Design the upper half of the hub of a folding drone propeller, which clamps the blades' pivots and takes about half of the 280 N that each blade pulls outward at 14,000 rpm. Its flat underside rests on a 13 mm round boss in the middle and on two brass bushes, 4 mm across, at ±12.5 mm from the axis. M2x10 cap screws go down through the bushes into threads that start 4.8 mm below the underside and are 3.5 mm deep, open at the bottom; M2x14 cap screws at ±4.5 mm hold the whole hub to the motor, in threads that start 8.3 mm below the underside and are 4.5 mm deep. All heads are 3.8 mm across and 2 mm high, and those in the middle should not stand out where twigs could catch. The propeller works outdoors, and 800 caps are needed a year.

The screw lengths settle most of this part. It is milled from 6061-T6 flat bar in two set-ups and anodised black, which keeps it light, true and free of rust.

- **Ears:** 1.5 mm thick, so an M2x10 has 3.7 mm left below the bush and fills the 3.5 mm thread. Beside its 2.2 mm hole an ear has 5 x 1.5 mm, or 7.5 mm². Half the blade's pull, 140 N, makes 19 MPa there.
- **Middle:** a crown 2.3 mm higher, with counterbores 2 mm deep and 4.2 mm wide that sink the two heads flush. 1.8 mm of metal stays under each head. The M2x14 then reaches 14 - 1.8 - 8.3 = 3.9 mm into the motor, 0.6 mm short of the bottom.
- **Crown's shape:** two round bosses with a hollowed waist between them, 6.2 mm across. Its top edge is chamfered 0.4 mm.

CAD program (CadQuery, mm):

```python
"""Hub cap."""

import math
import cadquery as cq

PIVOT_R = 12.5
HUB_SCREW_R = 4.5
HUB_R = 7
EAR_R = 3.6
HUB_CAP_T = 1.5
CROWN_R, CROWN_WAIST_R, CROWN_H, CROWN_EDGE = 4.2, 5.5, 2.3, 0.4
HUB_HOLE, HUB_COUNTERBORE, HUB_COUNTERBORE_DEPTH = 2.2, 4.2, 2


def sin(degrees):
    return math.sin(math.radians(degrees))


def cos(degrees):
    return math.cos(math.radians(degrees))


HUB_FLANK = math.degrees(math.acos((HUB_R - EAR_R) / PIVOT_R))  # where the straight flanks touch the hub's circles


def hub_plan():
    """A round middle and two round ears, joined by straight flanks."""
    c, s = cos(HUB_FLANK), sin(HUB_FLANK)
    middle_x, middle_y = HUB_R * c, HUB_R * s
    ear_x, ear_y = PIVOT_R + EAR_R * c, EAR_R * s
    return (
        cq.Workplane("XY")
        .moveTo(middle_x, middle_y)
        .threePointArc((0, HUB_R), (-middle_x, middle_y))
        .lineTo(-ear_x, ear_y)
        .threePointArc((-PIVOT_R - EAR_R, 0), (-ear_x, -ear_y))
        .lineTo(-middle_x, -middle_y)
        .threePointArc((0, -HUB_R), (middle_x, -middle_y))
        .lineTo(ear_x, -ear_y)
        .threePointArc((PIVOT_R + EAR_R, 0), (ear_x, ear_y))
        .close()
    )


CROWN_WAIST_Y = math.sqrt((CROWN_R + CROWN_WAIST_R) ** 2 - HUB_SCREW_R**2)  # centre of the hollow between the crown's two bosses

# where the crown's bosses run into its hollows
crown_x = HUB_SCREW_R * CROWN_WAIST_R / (CROWN_R + CROWN_WAIST_R)
crown_y = CROWN_WAIST_Y * CROWN_R / (CROWN_R + CROWN_WAIST_R)

crown = (
    cq.Workplane("XY", origin=(0, 0, HUB_CAP_T))
    .moveTo(crown_x, crown_y)
    .threePointArc((0, CROWN_WAIST_Y - CROWN_WAIST_R), (-crown_x, crown_y))
    .threePointArc((-HUB_SCREW_R - CROWN_R, 0), (-crown_x, -crown_y))
    .threePointArc((0, CROWN_WAIST_R - CROWN_WAIST_Y), (crown_x, -crown_y))
    .threePointArc((HUB_SCREW_R + CROWN_R, 0), (crown_x, crown_y))
    .close()
    .extrude(CROWN_H)
    .faces(">Z")
    .edges()
    .chamfer(CROWN_EDGE)
)

cap = (
    hub_plan()
    .extrude(HUB_CAP_T)
    .union(crown)
    .faces(">Z")
    .workplane(origin=(0, 0, 0))
    .rarray(2 * HUB_SCREW_R, 1, 2, 1)
    .cboreHole(HUB_HOLE, HUB_COUNTERBORE, HUB_COUNTERBORE_DEPTH)
    .faces(">Z")
    .workplane(origin=(0, 0, 0))
    .rarray(2 * PIVOT_R, 1, 2, 1)
    .hole(HUB_HOLE)
)

result = cap
```
